Drivers behind parked cars see little of a low delivery robot. A red flag on a tall rod makes up for that, and it has to show its full face even when the robot stands still in calm air.

The rod carries two clips 10.4 mm across, each with a flat tab 12 mm high that reaches 24 mm from the rod's axis. The lower clip's foot is 150 mm below the upper one's, and the upper clip ends level with the rod's top. The rod leans 10° toward the robot's rear, and the tabs point rearward, square to the rod. The flag is bonded to the tabs, all on one side.

Sun, rain, frost to -30 °C and gusts of 20 m/s. Quantity: 1,000 a year.

Cloth hangs limp in calm air, so the flag is a stiff film: 0.8 mm red PET that stands out from the rod by itself. It is flat and has no holes, so a steel-rule die cuts it in one stroke.

The edge at the rod is 162 mm high, from the lower clip's foot to the upper clip's top, so each tab is covered over its full 12 mm. It starts 5.4 mm from the rod's axis, just clear of the clips' barrels, which leaves 18.6 mm of each tab for the bond.

From there it spreads to 140 mm wide. The upper edge climbs 34 mm past the rod's top, measured along the rod. The rod's lean lowers the outer end by about 22 mm, so the flag gains about 12 mm of height without a longer rod. The area is about 0.021 m². The outer corners are rounded 4 mm so that they don't scratch anyone.

The part in CadQuery (millimetres):

```python
"""Flag, laid flat: x runs outward from its edge at the rod, which is 5.4 mm from the rod's axis, and y runs up along the rod from the lower clip's foot."""

import cadquery as cq

FLAG, FLAG_T = [(0, 0), (18, 0), (140, 62), (140, 176), (120, 196), (0, 162)], 0.8
CORNER_R = 4

result = (
    cq.Workplane("XY")
    .polyline(FLAG)
    .close()
    .extrude(FLAG_T)
    .edges("|Z and (>X or >Y)")
    .fillet(CORNER_R)
)
```
